- Holds the swinging arm of a mower's front caster, limits its drop, and carries a guard.
- Datum: the axis of the arm's 6 mm pin, on the centre line; x forward.
- The chassis floor is 60 mm above. Its screw holes are at x = 2, 78 mm to each side, and x = 98, 42 mm to each side.
- The arm is 78 mm wide. Two round lugs on it, 7.6 mm across, stand at x = 35, 56 mm up, and reach 58 mm from the centre line. They must stop the arm after it has dropped 8°.
- The caster sweeps 51 mm round a swivel at x = 57.
- The guard bolts on 9 mm below the datum, at x = 64 and 91, 63 mm to each side.
- Driving against a stone puts 90 N rearward on the pin.
- Stay behind x = 158, so that the bumper above meets tall obstacles first.
- Outdoors. 30,000 a year.

The caster needs a well, so the piece is a horseshoe round it, with a band across the front. The well is 111 mm wide, which passes the 102 mm sweep. PP-GF30 is moulded in walls of 2.5 to 3.5 mm and stands knocks.

Two lugs, 5 mm thick at the top, hang beside the arm and carry its pin. Each takes 45 N of the push. The well is open above it, so two gussets alone hold it, on the side wall 11 mm away. They run down to 9 mm above the pin, since a lug held only at its top, 60 mm from the pin, would bend sideways. A push test has to prove them.

Slots in the side walls take the arm's round lugs, and their lower ends stop the drop at 8°. They are open at the top, so the arm goes in before the nose is screwed up, and the mould needs no slide there.

Hollow legs reach down on both sides to the guard, with bosses for its four screws. Without drains, water that enters by the slots would stand up to 53 mm deep in them. Ribs at the screws part each foot into three pockets, and a drain in the middle one alone would leave water 8.5 mm deep in the end ones, so each pocket has its own. Each foot has a 5 mm hole at x = 77, 63 mm from the centre line, and 4 mm holes at x = 58.5 and 96.5, 65 mm from it, clear of the bosses. The guard lies against the feet and would close them, so its designer is asked for a hole of the same size right below each. The rear ones cut 1.3 mm into the guard's rear wall, so they must run on down through it; over 2 mm of the wall is left. The front ends at x = 150, behind the bumper.

CAD program (CadQuery, mm):

```python
"""Nose, measured from the ground under the mower's axle: x forward, y left, z up. The brief's datum, the pin's axis, is at x = 240, z = 54."""

import math
import cadquery as cq

DRAFT, RIB_DRAFT = 1.0, 0.6
WALL, THIN = 3.0, 2.5
THIN_COVE = 1.2
ROOT_COVE = 0.8
SHUT_OFF = 4.0  # the lean of a face on which a mould's halves meet
BOSS_D, PILOT_D, CLEAR_D = 8.0, 2.8, 3.9  # for 3.5 screws in plastics
NOSE_FLOOR_Z = 114
NOSE, NOSE_BAND_Z, NOSE_LEG_X, NOSE_WELL = [(233, 0, 0), (233, 72, 3), (385, 72, 34), (391, 0, 400)], 84, (292, 342), (325, 55.6)
NOSE_SCREWS = [(338, 42), (338, -42), (242, 78), (242, -78)]
FRONT_GUARD_Z, FRONT_GUARD_SCREWS = (23, 36, 45), [(x, y) for x in (304, 331) for y in (63, -63)]
MID_DRAINS, END_DRAINS = [(317, 63), (317, -63)], [(x, y) for x in (298.5, 336.5) for y in (65, -65)]  # one for each pocket between the ribs in the feet
ARM_Z = 110
ARM_LUG_X = 275
ARM_LUG_D = 7.6
ARM_DROP = 8
ARM_PIVOT, ARM_PIN_D, NOSE_LUG_Y = (240, 54), 6, (39.4, 44.4)  # the pivot lies so low that a step of up to 25 mm presses the arm onto its upper stop


def whole(half):
    """A symmetric outline from its left half; an end on the centre line without a radius is no corner."""
    half = [p for p in half if p[1] or p[2]]
    return half + [(x, -y, r) for x, y, r in reversed(half) if y]


def rectangle(x0, x1, y0, y1, r=0):
    return [(x0, y0, r), (x1, y0, r), (x1, y1, r), (x0, y1, r)]


def polar(r, degrees, centre=(0, 0)):
    return centre[0] + r * math.cos(math.radians(degrees)), centre[1] + r * math.sin(math.radians(degrees))


def directions(points, k):
    """The ways into and out of a corner."""
    return (points[k] - points[k - 1]).normalized(), (points[(k + 1) % len(points)] - points[k]).normalized()


def moved_in(corners, inset):
    """Corners (x, y, radius), anticlockwise, of the outline that lies inset further in."""
    corners = [(*c, 0)[:3] for c in corners]
    if sum(a[0] * b[1] - a[1] * b[0] for a, b in zip(corners, corners[1:] + corners[:1])) < 0:
        corners = corners[::-1]
    points, out = [cq.Vector(x, y) for x, y, _ in corners], []
    for k, (p, (_, _, r)) in enumerate(zip(points, corners)):
        a, b = directions(points, k)
        p = p + cq.Vector(-a.y - b.y, a.x + b.x) * (inset / (1 + a.dot(b)))
        out.append((p.x, p.y, max(r - inset * math.copysign(1, a.cross(b).z), 0) if r else 0))
    return out


def outline(workplane, corners, inset=0.0):
    """The closed wire with rounded corners, drawn on a workplane."""
    corners = moved_in(corners, inset)
    points, bends = [cq.Vector(x, y) for x, y, _ in corners], []
    for k, (p, (_, _, r)) in enumerate(zip(points, corners)):
        a, b = directions(points, k)
        half_turn = a.getAngle(b) / 2
        run = r * math.tan(half_turn)
        bends.append((p - a * run, p + (b - a).normalized() * (r / math.cos(half_turn) - r), p + b * run, r))
    wire = workplane.moveTo(bends[-1][2].x, bends[-1][2].y)
    for start, mid, end, r in bends:
        wire = wire.lineTo(start.x, start.y)
        if r:
            wire = wire.threePointArc((mid.x, mid.y), (end.x, end.y))
    return wire.close()


def lean(height, draft=DRAFT):
    return abs(height) * math.tan(math.radians(draft))


def prism(corners, z0, z1, draft=DRAFT, inset=0.0):
    """An outline at z0, drawn up or down to z1 and narrowing by its draft."""
    way = 1 if z1 > z0 else -1
    workplane = cq.Workplane(cq.Plane(origin=(0, 0, z0), xDir=(1, 0, 0), normal=(0, 0, way)))
    return outline(workplane, [(c[0], way * c[1], *c[2:]) for c in corners], inset).extrude(abs(z1 - z0), taper=draft)


def across(corners, y0, y1, inset=0.0):
    """A side view (x, z, radius) drawn across from y0 to y1."""
    return outline(cq.Workplane("XZ", origin=(0, y1, 0)), corners, inset).extrude(y1 - y0)


def pins(places, d, z0, z1):
    """Round bosses or holes, d across at z0 and narrowing toward z1."""
    pin = cq.Solid.makeCone(d / 2, d / 2 - lean(z1 - z0, RIB_DRAFT), z1 - z0)
    return cq.Workplane(origin=(0, 0, z0)).pushPoints(places).eachpoint(lambda loc: pin.moved(loc))


def posts(places, d, root, tip):
    """Bosses that are d across at their tips."""
    return pins(places, d + 2 * lean(tip - root, RIB_DRAFT), root, tip)


def bores(places, d, z0, z1):
    return cq.Workplane(origin=(0, 0, z0)).pushPoints(places).circle(d / 2).extrude(z1 - z0)


def swung(point, pivot, degrees):
    """Where a point (x, z) comes to lie when it swings forward and down about a pivot."""
    return polar(math.dist(point, pivot), math.degrees(math.atan2(point[1] - pivot[1], point[0] - pivot[0])) - degrees, pivot)


def nose_slots():
    """Open slots for the lugs that end the caster arm's drop."""
    r, (x, z) = ARM_LUG_D / 2, swung((ARM_LUG_X, ARM_Z), ARM_PIVOT, ARM_DROP)
    rear, front, flare = ARM_LUG_X - r - 1, x + r + 1, lean(NOSE_FLOOR_Z - z + r, SHUT_OFF + 1)
    slot = across([(rear - flare, NOSE_FLOOR_Z), (rear, z - r), (front, z - r), (front + flare, NOSE_FLOOR_Z)], NOSE_WELL[1] - 3.2, NOSE_WELL[1] + 3.2)
    return slot.mirror("XZ", union=True)


def nose_lugs():
    """The lugs that carry the caster arm's pin, each tied to its side wall by two gussets."""
    (x, z), (inner, outer), top = ARM_PIVOT, NOSE_LUG_Y, NOSE_FLOOR_Z
    lug = prism(rectangle(x - 6.5, x + 7.5, inner, outer), top, z - 8, RIB_DRAFT)
    slope = (
        cq.Workplane("YZ", origin=(x - 10, 0, 0))
        .polyline([(inner + 1, top), (NOSE_WELL[1] + 1, top), (NOSE_WELL[1] + 1, NOSE_BAND_Z + 1), (inner + 3, z + 6), (inner + 1, z + 6)])
        .close()
        .extrude(20)
    )
    for u in (x - 4.5, x + 5.5):
        lug = lug.union(prism(rectangle(u - 1.4, u + 1.4, inner, 60), top, z, RIB_DRAFT).intersect(slope))
    return lug.mirror("XZ", union=True)


def is_upright_corner(edge):
    """The long inside corners at the gussets' roots and at the rear of the front hollow."""
    x, y, z = edge.Center().toTuple()
    y = abs(y)
    return edge.Length() > NOSE_FLOOR_Z - NOSE_BAND_Z - 5 and (
        (43 < y < 45 and abs(x - ARM_PIVOT[0]) < 5)
        or (54 < y < 55.5 and 234 < x < 247)
        or (68 < y < 69.5 and 343 < x < 345)
    )


top, foot, (rear, front), (well, half) = NOSE_FLOOR_Z, FRONT_GUARD_Z[2], NOSE_LEG_X, NOSE_WELL
side = [(220, NOSE_BAND_Z), (rear - 1, NOSE_BAND_Z), (rear + 1, foot), (front - 1, foot, 6), (front + 1, NOSE_BAND_Z), (400, NOSE_BAND_Z), (400, top + 9), (220, top + 9)]

ears = prism(rectangle(NOSE[1][0] + 1, NOSE[1][0] + 17, 70, 84, 4), top, top - THIN).mirror("XZ", union=True)
front_hollow = prism(whole(NOSE), NOSE_BAND_Z - 1, top - THIN, inset=WALL).intersect(
    prism(rectangle(front + 1.5, 420, -90, 90), NOSE_BAND_Z - 1, top)
)
nose = (
    prism(whole(NOSE), top, foot - 1)
    .intersect(across(side, -80, 80))
    .union(ears)
    .cut(prism(rectangle(220, well, -half, half), foot - 1, top + 1))
    .cut(prism(rectangle(300, front + 6, -half, half), foot - 1, top - THIN))
    .cut(front_hollow)
)
# coves under the front floor
nose = nose.edges(cq.selectors.BoxSelector((well, -80, top - THIN - 0.1), (400, 80, top - THIN + 0.1))).fillet(THIN_COVE)

# rooms in the side walls and feet, with rounded corners that leave coves
room = prism(rectangle(NOSE[1][0] + WALL, front - 1.5, half + 1.7, 69.3), top + 3, foot, inset=-lean(3)).intersect(across(side, -80, 80, THIN))
room = (
    room.edges("not (|Y or >Z)")
    .add(room.faces("<Z").edges("<X"))
    .add(room.faces("<X").edges("<Z"))
    .fillet(THIN_COVE)
)
foot_ribs = cq.Workplane(origin=(0, 0, foot)).pushPoints(FRONT_GUARD_SCREWS).rect(2.4, 18).extrude(11, taper=RIB_DRAFT)
rooms = (
    room.mirror("XZ", union=True)
    .cut(posts(FRONT_GUARD_SCREWS, BOSS_D - 0.8, foot, foot + 13))
    .cut(foot_ribs)
)
nose = nose.cut(rooms).union(nose_lugs())
nose = nose.edges().filter(is_upright_corner).fillet(ROOT_COVE)

arm_pin_hole = cq.Workplane("XZ").center(*ARM_PIVOT).circle((ARM_PIN_D + 0.2) / 2).extrude(50, both=True)
nose = (
    nose.cut(nose_slots())
    .cut(arm_pin_hole)
    .cut(pins(FRONT_GUARD_SCREWS, PILOT_D, foot, foot + 13.5))  # for thread-forming screws, right through their bosses
    .cut(bores(NOSE_SCREWS, CLEAR_D, top - THIN, top))
    .cut(bores(MID_DRAINS, 5, foot - 1, foot + 6))
    .cut(bores(END_DRAINS, 4, foot - 1, foot + 6))  # the front drains pass the foot's round corner, where the floor rises
)

result = nose
```
